- Keeps falling granules out of the lower bearing on a spreading disc's upright shaft.
- Datum: top face of the bearing's inner ring, on the shaft's axis.
- Shaft: 12 mm, smooth, turning at up to 1,300 rpm. The part turns with it.
- Bearing: inner ring 17.1 mm across. Its fixed housing is 35 mm across and ends level with the datum; three arms reach outward from it, their tops 3.5 mm lower.
- The chute round it is 121 mm wide and passes up to 190 kg of granules a minute, so the part should block little of it.
- Fertilizer dust, sharp grains and wash water.
- One to a machine, 20,000 a year.

Grains hit this part all day, so it is EPDM rubber, which gives under them and withstands fertilizer and water. Compression moulding suits its plain round shape.

The bore is 11.6 mm on a 12 mm shaft. That stretch alone makes it turn with the shaft, without screw or groove. Its foot is 16.8 mm across and stands on the inner ring only, so it doesn't rub on anything fixed.

Outside it is a cone, 42 mm across and 16 mm high, at about 47°, so granules slide and are thrown off. It covers some 12 % of the chute.

A skirt hangs 2.5 mm below the datum, round the housing, with about 1 mm of gap at the side and above the arms. Grains would have to climb to reach the bearing. The underside is hollowed to leave about 3 mm of rubber.

The model, in CadQuery:

```python
"""Slinger."""

import cadquery as cq

GEAR_SHAFT = 12
SLINGER_D, SLINGER_H, SLINGER_SKIRT, SLINGER_GRIP = 42, 16, 2.5, 0.4  # a rubber cone on the shaft throws the granules clear of the bearing

r, bore = SLINGER_D / 2, (GEAR_SHAFT - SLINGER_GRIP) / 2

result = (
    cq.Workplane("XZ")
    .polyline([
        (bore, 0),
        (8.4, 0),
        (8.7, 8.2),
        (9.7, 8.2),
        (r - 2.8, 0),
        (r - 2.6, -SLINGER_SKIRT),
        (r, -SLINGER_SKIRT),
        (r - 0.2, 1.5),
        (bore + 1.5, SLINGER_H),
        (bore, SLINGER_H),
    ])
    .close()
    .revolve(360, (0, 0, 0), (0, 1, 0))
)
```
